- A servomotor stands on a 20 mm steel shelf and drives a toothed belt below it. The whole motor slides 7 mm to tension the belt, then is clamped. This part takes the motor's four screws from below.
- Datum: motor axis and underside of the shelf.
- Screws: M12 × 50 on a Ø200 circle, at 45° to the motor's sides. They pass an 18 mm motor flange and Ø19 holes in the shelf.
- Pulley: Ø80, on the motor shaft, its upper face 11 mm below the datum.
- Belt pull at peak torque: 1.7 kN.
- The fitter can reach the screw heads from above, but can't hold nuts below.
- One per machine, 60 a year.

Four loose nuts would turn and drop, so one plate carries all four threads and slides along with the motor. It can't turn, because the screws hold it at four corners.

It is 12 mm thick. Flange, shelf and plate then add up to 18 + 20 + 12 = 50 mm, exactly the screw's length, and the thread engages over one full diameter. The plate also bridges the Ø19 holes, so the clamping force reaches the shelf around them.

The pulley's upper face comes 1 mm into the plate's thickness. A Ø109 opening clears the Ø80 pulley by 14 mm all round, and since both move together this never changes.

The outside is 170 mm square, which leaves 8 mm of metal beyond each thread. Laser-cut S235, tapped and blackened, is enough.

CAD program (CadQuery, mm):

```python
"""Track nut frame. The motor's axis is z; z = 0 is the plate's lower face, and z = 12 lies against the underside of the shelf."""

import cadquery as cq

NUT_FRAME_T = 12
MOTOR_SIDE = 180
MOTOR_PILOT = 114
MOTOR_PCD = 200
MOTOR_SCREW = 12

frame = (
    cq.Workplane("XY")
    .rect(MOTOR_SIDE - 10, MOTOR_SIDE - 10)
    .extrude(NUT_FRAME_T)
    .edges("|Z")
    .fillet(9)
)

frame = frame.cut(cq.Workplane("XY").circle((MOTOR_PILOT - 5) / 2).extrude(NUT_FRAME_T))

motor_bolts = (
    cq.Workplane("XY")
    .polarArray(MOTOR_PCD / 2, 45, 360, 4)
    .circle(MOTOR_SCREW / 2)
    .extrude(NUT_FRAME_T)
)
frame = frame.cut(motor_bolts)

result = frame
```
